Between a robot's roll motor and its tool shaft, this part turns a large belt wheel and a small pinion together, at up to 1,150 rpm and 3.8 N m. Heights count upwards from the middle of the pinion's belt. The pinion reaches from −12 to 12 mm and the wheel from 14.5 to 40; both are bored 10 F7 and each is held by two M4 set screws, a quarter turn apart, at 0 and 36.75 mm. Two 6000 ball bearings sit above them, at 45 to 53 and 67 to 75 mm, with loose spacers under and between their inner rings, and the whole stack is to be clamped from the top. The pinion's belt pulls sideways with 230 N, the wheel's with 150 N the opposite way. It runs under a cover in dry air; 400 a year.

The pinion overhangs the lower bearing by 49 mm, so bending comes first. Without the other belt's relief, 230 × 49 = 11.3 N m, which is 115 MPa in a 10 mm shaft. C45 carries that in rotation without hardening.

A collar of 14 mm diameter fills the 2.5 mm between pinion and wheel. The pinion goes on from below, the wheel from above, and both find their height against it. An M5 thread in the top end takes a screw and washer that clamp wheel, spacers and bearings down on the collar. The shaft stops 0.5 mm below the upper bearing's face, so the washer presses on the ring and not on the shaft. Two flats, 6 mm long and 0.5 mm deep, each take one set screw; the pulley's other screw bears on the round. I turn it from both ends and grind both seats to 10 m5, so that the bearings' rings don't creep, then blacken it.

CAD program (CadQuery, mm):

```python
"""Countershaft. z = 0 lies 21 mm below the middle of the pinion's belt, from which the brief counts its heights."""

import cadquery as cq

PITCH = {3: 0.5, 4: 0.7, 5: 0.8, 6: 1}
LEAD_IN = 0.5
FLAT = 0.5
BELT_PLAY = 1  # on each side of a belt
RIM, HUB_L = 1, 6.5  # flanges and hubs of the bought pulleys
J4_BELT_WIDTH, J4_BELT_Z = 20, 21
J4_MOTOR_BELT_WIDTH, J4_MOTOR_BELT_Z = 15, 45
BEAM_H = 60
COUNTER_D, COUNTER_COLLAR_D = 10.01, 14
COUNTER_LIP, COUNTER_SPREAD = 6, 14  # J4 countershaft's housing
BEARING_W = 8  # ball bearing 6000


def pulley_face(width):
    return width + 2 * BELT_PLAY


def pulley_end(width):
    """From a belt's middle to a bought pulley's plain end."""
    return pulley_face(width) / 2 + RIM


BEARING_Z = (BEAM_H + COUNTER_LIP, BEAM_H + COUNTER_LIP + BEARING_W + COUNTER_SPREAD)
BIG_PULLEY_TOP = J4_MOTOR_BELT_Z + pulley_end(J4_MOTOR_BELT_WIDTH) + HUB_L
COUNTER_Z = (J4_BELT_Z - pulley_end(J4_BELT_WIDTH), BEARING_Z[1] + BEARING_W - 0.5)
COUNTER_FLATS = [J4_BELT_Z, BIG_PULLEY_TOP - HUB_L / 2]
COUNTER_FLAT_W = 6


def tap_drill(m):
    return round(m - PITCH[m], 1)


def drill_depth(m, depth):
    return depth + 3 * PITCH[m]


COUNTER_COLLAR = (J4_BELT_Z + pulley_end(J4_BELT_WIDTH), J4_MOTOR_BELT_Z - pulley_end(J4_MOTOR_BELT_WIDTH))
COUNTER_THREAD = 11


def make_countershaft():
    """Both seats are ground to 10 m5."""
    collar = (
        cq.Workplane("XY")
        .workplane(offset=COUNTER_COLLAR[0])
        .circle(COUNTER_COLLAR_D / 2)
        .extrude(COUNTER_COLLAR[1] - COUNTER_COLLAR[0])
        .faces("<Z or >Z")
        .edges()
        .chamfer(0.3)
    )
    flats = (
        cq.Workplane("XY")
        .pushPoints([(COUNTER_D - FLAT, 0, z) for z in COUNTER_FLATS])
        .box(COUNTER_D, COUNTER_D, COUNTER_FLAT_W)
    )
    shaft = (
        cq.Workplane("XY")
        .workplane(offset=COUNTER_Z[0])
        .circle(COUNTER_D / 2)
        .extrude(COUNTER_Z[1] - COUNTER_Z[0])
        .faces("<Z or >Z")
        .edges()
        .chamfer(LEAD_IN)
        .union(collar)
        .cut(flats)
    )
    # Tapped hole from the top face
    return (
        shaft.faces(">Z")
        .workplane(origin=(0, 0, 0))
        .cboreHole(tap_drill(5), 5, COUNTER_THREAD, drill_depth(5, COUNTER_THREAD))
    )


result = make_countershaft()
```
